With the power off, lab users turn a stage's drive by hand at the back of its motor.
- Shaft: 5 mm, projecting 9 mm from the motor's rear face (the datum), with a 0.5 mm flat from 1.5 mm outward.
- The whole range is about five turns; expect up to 0.3 N m from an impatient hand.
- Motor screws sit at ±11.5 mm, ±11.5 mm about the shaft, heads level with the rear face. A driver must reach them with this part in place.
- The stage's mounting plane is 14.6 mm from the shaft axis, and fingers need room above it.
- It turns with the motor at 600 rpm, so it should run true and have no sharp edges.
- It must come off with a hex key. Quantity: 400 a year.

A rim 20 mm across needs 15 N from each of two fingers for 0.3 N m. It stays 4.6 mm below the mounting plane and leaves 6.3 mm between its edge and each motor screw's axis, enough for a driver.

The rim is 6 mm wide and sits on a hub 12 mm across and 6.5 mm long. The hub holds it away from the motor, where fingers can get round it, and takes the M2.5 set screw. That screw sits 3.2 mm from the hub's end and bears on the shaft's flat, so the torque doesn't rely on friction alone.

The knob is turned from 6061-T6 bar and anodised. The bore, reamed to 5.02 mm, and the outside are cut in one chucking, which keeps it running true. A straight knurl of 60 teeth, 0.3 mm deep, gives grip, and the edges are chamfered. The set screw's hole is tapped in a jig.

CAD program (CadQuery, mm):

```python
"""Knob. z = 0 is the hub's end, 0.8 mm clear of the motor's rear face; z points away from the motor."""

import cadquery as cq

SMALL_EDGE = 0.2
LEAD_IN = 0.3
SLIP = 0.02
SHAFT_D = 5
KNOB_D = 20
KNOB_T = 6
KNOB_HUB_D = 12
KNOB_HUB_L = 6.5
KNOB_SCREW_AT = 3.2
KNURL_TEETH, KNURL_DEPTH, KNOB_SPOT_D = 60, 0.3, 3.3


def turned(profile):
    """A profile of (radius, z) revolved about z."""
    return cq.Workplane("XZ").polyline(profile).close().revolve(360, (0, 0, 0), (0, 1, 0))


KNOB_L, KNOB_BORE = KNOB_HUB_L + KNOB_T, SHAFT_D + SLIP

bore, hub, rim = KNOB_BORE / 2, KNOB_HUB_D / 2, KNOB_D / 2
knob = turned([(bore + LEAD_IN, 0), (hub - LEAD_IN, 0), (hub, LEAD_IN), (hub, KNOB_HUB_L), (rim - LEAD_IN, KNOB_HUB_L), (rim, KNOB_HUB_L + LEAD_IN),
               (rim, KNOB_L - LEAD_IN), (rim - LEAD_IN, KNOB_L), (bore + SMALL_EDGE, KNOB_L), (bore, KNOB_L - SMALL_EDGE), (bore, LEAD_IN)])

knurl = (                                                       # straight knurl
    cq.Workplane("XY", origin=(0, 0, KNOB_HUB_L))
    .polarArray(rim, 0, 360, KNURL_TEETH)
    .polygon(4, 2 * KNURL_DEPTH)
    .extrude(KNOB_T)
)
knob = knob.cut(knurl)

knob = (
    knob.copyWorkplane(cq.Workplane("YZ", origin=(hub, 0, KNOB_SCREW_AT)))
    .cskHole(2.5, KNOB_SPOT_D, 90, depth=hub)                   # M2.5
)

result = knob
```
